- We need 300 a year of the dam between a transformer's resin block and its front wiring compartment.
- Positions in mm: x right of the case's middle, z above ground.
- It stands on a steel floor at z 52, between steel walls at x ±188 whose top flanges lie at z 682. Its front face is 150 behind the case's front.
- Four bare live bars, 25 high and 5 thick, cross it at x 129.5, z 125, 185, 245 and 305. They are lowered in with the core, may stand 3 off sideways, and should keep 25 from steel.
- A plate behind, x 85.5 to 173.5, z 68 to 680, then closes round the bars. Its M6 screws stand at x 94.5 and 164.5, z 95 to 575 in steps of 120, each in a 12 mm steel stop.
- Three lead grommets for 28 mm holes: x -100, -25, 50, z 644.
- Resin reaches z 580. Water on it must drain forward, at the left.

The bars decide the shape. They come down from above already fixed to the core, so a closed window is impossible. I cut a slot that is open at the top, 57 wide and down to z 85. A centred bar has (57 - 5) / 2 = 26 mm to its edges, and the lowest bar 27.5 beneath it. A bar 3 mm off has only 23, which misses the 25, so the bars need gauging before they are sealed. The slot can't grow: the screws' stops begin 0.5 mm from its edges.

The sheet is 2 mm S235, laser cut and bent, and welds to the floor and walls. A 20 mm flange at each side points forward, where its edge can be welded from the open compartment.

Ten 6.6 mm holes take the plate's screws. A 10 mm weep hole at x -172, z 582 is taped during the pour. Resin fills its lowest 3 mm, so water drains from level with the resin's top.

CAD program (OpenSCAD, mm):

```openscad
// Bulkhead. The dam between resin and wiring compartment. The bus bars come down its slot with the core.
// The weep hole, taped during the pour, drains the resin's top down the corner to the floor's drains, away from all that is live.

$fn = 96;
eps = 0.01;

CASE_W = 380;
SHEET = 2;
BEND_R = 2;
HALF_W = CASE_W / 2;
INNER_X = HALF_W - SHEET;
RUNNER_H = 50;
FLOOR_Z = RUNNER_H + SHEET;
BULKHEAD_Y = 150;
BULKHEAD_TOP = 680;
BULKHEAD_FLANGE = 20;
WEEP_D = 10;
WEEP_X = -172;
WEEP_RISE = 2;  // its middle lies just over the resin
RESIN_Z = 580;
BUS_T = 5;
BUS_X = 127;
SLOT_W = 57;
SLOT_Z = 85;
LEAD_PLATE_GAUGE = 35;
DAM_SCREW_Z = 95;
DAM_SCREW_PITCH = 120;
LEAD_PLATE_X = BUS_X + BUS_T / 2;
LEAD_PLATE_SCREWS = [
    for (side = [-1, 1], z = [DAM_SCREW_Z : DAM_SCREW_PITCH : BULKHEAD_TOP])
        [LEAD_PLATE_X + side * LEAD_PLATE_GAUGE, z]
];
GROMMET_XS = [-100, -25, 50];
GROMMET_Z = 644;
GROMMET_HOLE = 28;
CLEAR_M6 = 6.6;

toe = BULKHEAD_Y + SHEET - BULKHEAD_FLANGE;
back = BULKHEAD_Y + SHEET;

// A rectangle from y0 to y1 whose two corners at y1 are rounded.
module round_backed(half_w, y0, y1, r) {
    hull() {
        translate([-half_w, y0])
            square([2 * half_w, y1 - r - y0]);
        for (side = [-1, 1])
            translate([side * (half_w - r), y1 - r])
                circle(r);
    }
}

// Section of the sheet with its two flanges, bent at inside radius BEND_R.
module bent_section() {
    difference() {
        round_backed(INNER_X, toe, back, BEND_R + SHEET);
        round_backed(INNER_X - SHEET, toe - 1, back - SHEET, BEND_R);
    }
}

// Slot and holes, drawn in x and z.
module openings() {
    translate([LEAD_PLATE_X - SLOT_W / 2, SLOT_Z])
        square([SLOT_W, BULKHEAD_TOP - SLOT_Z + 1]);
    for (p = LEAD_PLATE_SCREWS)
        translate(p)
            circle(d = CLEAR_M6);
    for (x = GROMMET_XS)
        translate([x, GROMMET_Z])
            circle(d = GROMMET_HOLE);
    translate([WEEP_X, RESIN_Z + WEEP_RISE])
        circle(d = WEEP_D);
}

module bulkhead() {
    difference() {
        translate([0, 0, FLOOR_Z])
            linear_extrude(BULKHEAD_TOP - FLOOR_Z)
                bent_section();
        translate([0, back + eps, 0])
            rotate([90, 0, 0])
                linear_extrude(SHEET + 2 * eps)
                    openings();
    }
}

bulkhead();
```
